A quadcopter's four flat arms are gripped at their roots between a plate above and this plate below. The datum is the frame's centre, x forward, y left.

- Twelve M4 screws come down through the arms at (±45.5, ±35.6), (±28.5, ±19) and (±48, ±12) mm. They must be tightened from above only.
- Four M3 screws go up through this plate at (36.5, ±15.5) and (-39, ±15.5).
- The flight controller's M3 screws, with 5.5 mm heads, sit above this plate at the corners of 20 and 30.5 mm squares round the datum. They must be reachable from below with the frame closed.
- The left and right arms only butt together, so this plate carries up to 1.6 kN of tension across the centreline, with the arms pulling at a slant.
- Flat ground is 10 mm below the arms; nothing here may touch it.
- 300 a year, used outdoors.

The pull comes from four slanting directions, so I choose quasi-isotropic carbon plate, routed to shape. At 3 mm thick and about 108 mm long on the centreline, 1.6 kN gives only 5 MPa there.

Tightening from above means the threads must stay in this plate. Twelve 6.4 mm holes take M4 knurled press nuts, flanges underneath, so each screw pulls its nut in. Such a nut wants 6.4 mm from its centre to any edge. The four ears reach 7 mm past their screws and are 15 mm wide, which gives at least 7 mm. Plate and flange together hang 5 mm below the arms, and an M3 head hangs 6 mm, so 4 mm remains to the ground.

The four M3 holes are 3.2 mm, with a 0.3 mm lead-in on the underside where the screws enter. Eight 5.8 mm holes let the controller's screws through, heads and all.

The model, in build123d:

```python
"""Clamp plate. Lies with its underside up."""

from build123d import *

CLAMP_T = 3
M3_HOLE = 3.2
LEAD_IN = 0.3  # at the mouths of the frame's screw holes
NUT_HOLE = {3: 4.2, 4: 6.4}  # left square for the teeth to cut; the KFS2-M4 wants 6.4 from its centre to any edge
ARM_ANGLE = 55
ARM_CROSS = 20.5
EAR_SCREW_U = 43.5
INNER_SCREWS = [(28.5, 19), (48, 12)]
COLUMN_Y = 15.5
COLUMN_X = (36.5, -39, -106)
EAR_R = 2.5
CLAMP_EAR_U, CLAMP_EAR_HALF, CLAMP_WAIST = 50.5, 7.5, (21.5, 23.3, 16)
CLAMP_END = [(50, 23, 8), (55.5, 14, 6), (54, 0, 20)]
STACK_HOLES = [(20, M3_HOLE), (30.5, M3_HOLE)]  # flight controller patterns
STACK_ACCESS = 5.8  # the clamp plate passes whole M3 screws to both patterns


def from_arm(u, v=0, fore=1, side=1):
    """The x and y of a place on an arm; fore is -1 at the rear, side is -1 on the right."""
    place = Vector(u, v).rotate(Axis.Z, ARM_ANGLE)
    return fore * (ARM_CROSS + place.X), side * place.Y


def both_sides(half):
    """The corners of a left half, followed by their mirror images."""
    return half + [(x, -y, radius) for x, y, radius in reversed(half) if y]


def pairs(places):
    return [(x, side * y) for x, y in places for side in (1, -1)]


def upright(places, z):
    return [Location((x, y, z)) for x, y in places]


def outline(corners, plane=Plane.XY):
    """A sketch through corners (x, y) or (x, y, radius)."""
    points = [corner[:2] for corner in corners]
    if sum(a[0] * b[1] - b[0] * a[1] for a, b in zip(points, points[1:] + points[:1])) < 0:
        points.reverse()
    with BuildSketch() as shape:
        Polygon(*points, align=None)
        for x, y, *radius in corners:
            if any(radius):
                fillet(shape.vertices().sort_by_distance((x, y))[0], *radius)
    return plane * shape.sketch


def square(centre_x, pitch):
    return pairs([(centre_x + way * pitch / 2, pitch / 2) for way in (1, -1)])


ARM_ROOT_SCREWS = [from_arm(EAR_SCREW_U), *INNER_SCREWS]
ROOT_SCREWS = pairs([(fore * x, y) for fore in (1, -1) for x, y in ARM_ROOT_SCREWS])
COLUMNS = pairs([(x, COLUMN_Y) for x in COLUMN_X])
ARM_COLUMNS = COLUMNS[:4]


def ear(u, half):
    return [(*from_arm(u, side * half), EAR_R) for side in (1, -1)]


def rearward(corners):
    return [(-x, y, radius) for x, y, radius in reversed(corners)]


front = [CLAMP_WAIST, *ear(CLAMP_EAR_U, CLAMP_EAR_HALF), *CLAMP_END]
with BuildPart() as part:
    extrude(outline(both_sides(rearward(front) + front)), CLAMP_T)
    with Locations(*ROOT_SCREWS):
        Hole(NUT_HOLE[4] / 2)
    with Locations(*upright(ARM_COLUMNS, CLAMP_T)):
        CounterSinkHole(M3_HOLE / 2, M3_HOLE / 2 + LEAD_IN, counter_sink_angle=90)
    for pitch, _ in STACK_HOLES:
        with Locations(*square(0, pitch)):
            Hole(STACK_ACCESS / 2)

result = part.part
```
